Your housing joins a robot's upper arm to its forearm and holds the wrist's motors. Origin on the elbow axis, which is y; z up; mm.

- Reducer, entering from y = −93: 183 flange, 150 pilot, twelve M6 on 168, first at 15 degrees. Peak torque 1,400 N m.
- Forearm's gear cover with the motors' deck on it, under z = −139: eight M8 at x, y (223, −55), (223, 60), (190, −81), (135, 104), (30, 103), (−7, 78), (−6, −4), (54, −79).
- Three motors, 60 square, standing through that floor at (115, 0), (178, −23), (179, 64). They lift out upward.
- The elbow's own drive, behind the reducer: a gear case from y = −58 to −24, 157 round the axis with a lobe 80 square under the motor, then the motor itself, 80 square along y at x 42, z 51, as far as y = 156. Up to y = −52 the lobe is relieved for your wall. Both come out toward +y, the case once the cable bracket is off.
- A cable bracket, standing on the motors' deck at x 27 to 59, y 52 to 68, up through the floor.
- A cover on the plane y + z = 35; place its M5 screws yourself.
- End stops: the arm's buffers press at 118 radius, y = −124, with 12 kN, at −36 and −69 degrees from x in the x-z plane.
- A 3 mm gauge hole at (115, −93, 0).

Coolant outside, light weight wanted, 400 a year.

A closed shape with seats in three directions calls for a casting: A356, sand-cast in a core package and ordered in T6. Floor, reducer seat and sloping joint are then milled and tapped. The slope suits the job, since it opens the housing upward over the motors and still leaves a full ring round the reducer.

Walls are 8 mm. The floor is 22 mm thick, so that the M8 threads are 16 mm deep and stay blind, which keeps coolant out. It is pierced by square windows for the motors, which run together, and by one of 62 by 84 mm for the cable bracket. Round the 150 mm seat stands a ring of 183 mm, whose 16.5 mm wall takes the M6 threads.

One lug serves both stops. It spans from −69 to −36 degrees, about 68 mm long between the two buffers' faces and 28 to 32 mm deep radially at those faces, with more between them. The buffer's 12 kN act up to 54 mm from its root. Taking only 28 mm throughout, that gives 650,000 / 21,600 = 30 MPa. Eight M5 threads hold the cover.

The part in FreeCAD (millimetres):

```python
"""Elbow housing."""

import math

import FreeCAD as App
import Part
from FreeCAD import Vector


def polar(radius, angle):
    return radius * math.cos(math.radians(angle)), radius * math.sin(math.radians(angle))


def circle_of(count, diameter, first=0):
    return [polar(diameter / 2, first + 360 * k / count) for k in range(count)]


ELBOW_OFFSET = 115
LEAD_IN = 0.5
DRAFT = 2
STOCK = 3
PITCH = {5: 0.8, 6: 1, 8: 1.25}
MARK = 3  # a gauge with two pins of this size bridges each joint at its zero
REDUCERS = {
    "J3": dict(flange=183, body=150, case_screws=(6, circle_of(12, 168, 15))),
}
J3_TRAVEL = (-180, 75)
OVERRUN = 3
GEAR_MODULE = 1.5
J4_TEETH = (96, 24)
J5_TEETH = (60, 30)
J3_STOP_ANGLE = 33
ELBOW_SIDE, ELBOW_FLOOR, ELBOW_SEAM = -93, -139, 35  # the cover parts where y + z = ELBOW_SEAM
ELBOW_WALL = 8
ELBOW_SILL = 22
ELBOW_BOX = [  # facets: a point and the outward direction
    ((235, 0, 0), (1, 0, 0)), ((0, ELBOW_SIDE, 0), (0, -1, 0)), ((0, 115, 0), (0, 1, 0)), ((66, 0, 0), (-1, 0, 0)),
    ((0, 0, ELBOW_FLOOR), (0, 0, -1)), ((0, 0, 139), (0, 0, 1)), ((140, 0, 139), (1, 0, 5)), ((235, 0, 97), (5, 0, 4)),
    ((235, -75, 0), (4, -5, 0)), ((235, 92, 0), (6, 5, 0)), ((0, ELBOW_SIDE, 110), (0, -6, 7)), ((0, 115, 114), (0, 4, 3)),
    ((66, 0, 122), (-1, 0, 1))]
ELBOW_BULGE = [
    ((0, 191, 0), (0, 1, 0)), ((0, -70, 0), (0, -1, 0)), ((82, 115, 0), (8, 1, 0)), ((-60, 159, 70), (-10, 3, 30)),
    ((-106, 0, 0), (-1, 0, 0)), ((-81, -15, 76), (-30, 3, 9)), ((-95, 163, -30), (-11, 16, 4)), ((-106, 105, 0), (-5, 1, 0)),
    ((47, 191, -47), (-1, 10, -9)), ((-106, 0, -78), (-5, 0, -2)), ((-95, 0, -105), (-1, 0, -1)), ((0, 0, -136), (0, 0, -1)),
    ((63, 190, 84), (6, 3, 8)), ((66, -70, 113), (-9, -2, 30)), ((-95, 163, -33), (-6, 7, -4.5))]
ELBOW_FOOT = [(-18, -10), (45, -92), (211, -92), (234, -74), (234, 91), (215, 114), (8, 114), (-18, 88)]
ELBOW_BOLTS = [(223, -55), (223, 60), (190, -81), (135, 104), (30, 103), (-7, 78), (-6, -4), (54, -79)]
ELBOW_COVER_SCREWS = [  # on the seam: x, y, the way the metal under the screw runs out to the wall; the last stands on an ear
    (224, -2, 0), (218, 90, 35), (105, -146, 270), (204, -142, 270), (68, 118, 20), (-88, -12, 180), (-91, 96, 170), (-27, -128, 270)]
ELBOW_PADS = [(116, 66), (195, 66), (195, -101)]
LUG_FACES = [J3_TRAVEL[1] + OVERRUN + J3_STOP_ANGLE - 180, J3_TRAVEL[0] - OVERRUN - J3_STOP_ANGLE + 180]
ELBOW_LUG = [polar(103, LUG_FACES[0]), polar(135, LUG_FACES[0]), (103, -125), polar(131, LUG_FACES[1]), polar(103, LUG_FACES[1])]
J4_MOTOR_ANGLE, J5_MOTOR_ANGLE = 45, -20
J4_MOTOR = polar(GEAR_MODULE * sum(J4_TEETH) / 2, J4_MOTOR_ANGLE)
J5_MOTOR = polar(GEAR_MODULE * sum(J5_TEETH) / 2, J5_MOTOR_ANGLE)


def level(z):
    return App.Placement(Vector(0, 0, z), App.Rotation())


def on(plane, points):
    return [plane * App.Placement(Vector(p[0], p[1], 0), App.Rotation()) for p in points]


def under(plane, points):
    """Places on a face that looks against the plane's normal."""
    flip = App.Placement(Vector(0, 0, 0), App.Rotation(Vector(1, 0, 0), 180))
    return [place * flip for place in on(plane, points)]


def shifted(points, by):
    return [(x + by[0], y + by[1]) for x, y in points]


def flank(y):
    """The x-z plane at y, looking toward -y."""
    return App.Placement(Vector(0, y, 0), App.Rotation(Vector(1, 0, 0), 90))


def along_y(y=0):
    return App.Placement(Vector(0, y, 0), App.Rotation(Vector(1, 0, 0), -90))


def outline(points, radius, inset=0):
    """A convex counterclockwise wire with rounded corners, moved in by inset."""
    points = [Vector(x, y, 0) for x, y in points]
    arcs = []
    for before, corner, after in zip([points[-1], *points[:-1]], points, [*points[1:], points[0]]):
        u = (corner - before).normalize()
        v = (after - corner).normalize()
        centre = corner + (v - u) * (radius / (u.x * v.y - u.y * v.x))
        first, last = Vector(u.y, -u.x, 0), Vector(v.y, -v.x, 0)
        middle = (first + last).normalize()
        arcs.append([centre + way * (radius - inset) for way in (first, middle, last)])
    edges = []
    for arc, after in zip(arcs, [*arcs[1:], arcs[0]]):
        edges.append(Part.Arc(*arc).toShape())
        edges.append(Part.LineSegment(arc[2], after[0]).toShape())
    return Part.Wire(edges)


def oblong(width, height, radius, at, turn=0):
    x, y = width / 2, height / 2
    wire = outline([(-x, -y), (x, -y), (x, y), (-x, y)], radius)
    wire.Placement = App.Placement(Vector(at[0], at[1], 0), App.Rotation(Vector(0, 0, 1), turn))
    return wire


def slot(length, width, at, turn):
    r = width / 2
    x = length / 2 - r
    wire = Part.Wire([
        Part.LineSegment(Vector(-x, -r, 0), Vector(x, -r, 0)).toShape(),
        Part.Arc(Vector(x, -r, 0), Vector(x + r, 0, 0), Vector(x, r, 0)).toShape(),
        Part.LineSegment(Vector(x, r, 0), Vector(-x, r, 0)).toShape(),
        Part.Arc(Vector(-x, r, 0), Vector(-x - r, 0, 0), Vector(-x, -r, 0)).toShape()])
    wire.Placement = App.Placement(Vector(at[0], at[1], 0), App.Rotation(Vector(0, 0, 1), turn))
    return wire


def prism(wire, start, end, plane=App.Placement()):
    """Extrudes a wire between two heights over a plane."""
    face = Part.Face(wire.translated(Vector(0, 0, start)))
    return face.extrude(Vector(0, 0, end - start)).transformed(plane.toMatrix())


def drafted(points, radius, start, end, plane):
    """A prism that narrows toward the end."""
    inset = abs(end - start) * math.tan(math.radians(DRAFT))
    wide = outline(points, radius).translated(Vector(0, 0, start))
    narrow = outline(points, radius, inset).translated(Vector(0, 0, end))
    return Part.makeLoft([wide, narrow], True, True).transformed(plane.toMatrix())


def disc(diameter, start, end):
    """A cylinder about the y axis."""
    return Part.makeCylinder(diameter / 2, end - start, Vector(0, 0, start)).transformed(along_y().toMatrix())


def bosses(places, diameter, height, draft=DRAFT):
    """Round bosses whose tops lie at the places."""
    foot = diameter / 2 + height * math.tan(math.radians(draft))
    return [Part.makeCone(foot, diameter / 2, height, Vector(0, 0, -height)).transformed(place.toMatrix())
            for place in places]


def drill(shape, places, *stages):
    for diameter, depth in stages:
        shape = shape.cut([Part.makeCylinder(diameter / 2, depth, Vector(0, 0, -depth)).transformed(place.toMatrix())
                           for place in places])
    return shape


def tap(shape, places, size, depth):
    """Blind threads; the tap drill goes three pitches deeper."""
    return drill(shape, places, (size, depth), (size - PITCH[size], depth + 3 * PITCH[size]))


def beyond(plane):
    """A block that fills the space over a plane."""
    return Part.makeBox(3000, 3000, 1500, Vector(-1500, -1500, 0)).transformed(plane.toMatrix())


def faceted(facets, inset=0, radius=0):
    """The convex body inside a list of facets, each moved in by inset."""
    body = Part.makeBox(900, 900, 900, Vector(-450, -450, -450))
    for point, outward in facets:
        way = Vector(*outward).normalize()
        body = body.cut(beyond(App.Placement(Vector(*point) - way * inset, App.Rotation(Vector(0, 0, 1), way))))
    body = body.Solids[0]
    if radius:
        body = body.makeFillet(radius, body.Edges)
    return body


SEAM = App.Placement(Vector(0, ELBOW_SEAM, 0), App.Rotation(Vector(1, 0, 0), -45))
WRIST_MOTORS = [J4_MOTOR, J5_MOTOR, (0, 0)]


def elbow_body(wall=0):
    body = faceted(ELBOW_BOX, wall, 0 if wall else 5).fuse(faceted(ELBOW_BULGE, wall, 0 if wall else 4))
    if wall:
        body = body.fuse(Part.makeBox(40, 185 - 2 * wall, 236 - 2 * wall, Vector(54, -70 + wall, -128 + wall)))
    return body


def elbow_ear():
    x, y, _ = ELBOW_COVER_SCREWS[-1]
    return slot(22, 16, (x, y + 3), 90)


def elbow_casting():
    room = elbow_body(ELBOW_WALL)
    room = room.cut(Part.makeBox(900, 900, 900, Vector(-450, -450, ELBOW_FLOOR + ELBOW_SILL - 900)))
    room = room.cut(disc(REDUCERS["J3"]["flange"], ELBOW_SIDE, -62))
    for x, y, way in ELBOW_COVER_SCREWS:
        dx, dy = polar(10.5, way)
        room = room.cut(prism(slot(38, 17, (x + dx, y + dy), way), -20, 5, SEAM))
    openings = [oblong(66, 66, 6, at) for at in shifted(WRIST_MOTORS, (ELBOW_OFFSET, 0))]
    openings.append(oblong(66, 66, 6, (ELBOW_OFFSET + 63, 20)))
    openings.append(oblong(62, 84, 12, (44, 46)))
    for opening in openings:
        room = room.fuse(prism(opening, ELBOW_FLOOR - 1, ELBOW_FLOOR + ELBOW_SILL + 1))
    room = room.fuse(disc(REDUCERS["J3"]["body"] - 2 * STOCK, ELBOW_SIDE - 1, -50))

    housing = elbow_body()
    for lump in [
        prism(outline(ELBOW_FOOT, 6), ELBOW_FLOOR, ELBOW_FLOOR + 30),
        disc(REDUCERS["J3"]["flange"], ELBOW_SIDE, -60),
        prism(oblong(24, 26, 3, (-100, 0)), 0, 82, flank(0)),
        prism(oblong(34, 30, 10, (-72, 66), 25), 20, 84, flank(0)),
        *bosses(on(flank(-90), [(-77, 67)]), 18, 7),
        prism(elbow_ear(), -18, 0, SEAM),
        prism(oblong(30, 24, 4, (48, 104)), 58, 88, flank(0)),
        drafted([(-47, -133), (-13, -133), (-13, -99), (-47, -99)], 4, -100, -128, flank(0)),
        *bosses(on(flank(ELBOW_SIDE - 3), ELBOW_PADS), 27, 5, 10),
        *bosses(under(flank(118), [(200, -101), (122, -101)]), 26, 5, 10),
        prism(outline(ELBOW_LUG, 4), 68, 135, flank(0)),
    ]:
        housing = housing.fuse(lump)
    housing = housing.cut(drafted([(52, -104), (57, -114), (91, -114), (91, -83), (81, -76)], 3, 136, 112, flank(0)))
    housing = housing.cut(beyond(SEAM))
    return housing.cut(room)


reducer = REDUCERS["J3"]
housing = elbow_casting()
radius = reducer["body"] / 2
seat = Part.makePolygon([
    Vector(0, ELBOW_SIDE, 0), Vector(radius + LEAD_IN, ELBOW_SIDE, 0), Vector(radius, ELBOW_SIDE + LEAD_IN, 0),
    Vector(radius, -61, 0), Vector(0, -61, 0), Vector(0, ELBOW_SIDE, 0)])
housing = housing.cut(Part.Face(seat).revolve(Vector(0, 0, 0), Vector(0, 1, 0), 360))
housing = tap(housing, under(along_y(ELBOW_SIDE), reducer["case_screws"][1]), 6, 16)
housing = tap(housing, under(level(ELBOW_FLOOR), ELBOW_BOLTS), 8, 16)
housing = tap(housing, on(SEAM, ELBOW_COVER_SCREWS), 5, 10)
housing = drill(housing, on(flank(ELBOW_SIDE), [(ELBOW_OFFSET, 0)]), (MARK, MARK + 1))

result = housing.removeSplitter()
Part.show(result)
```
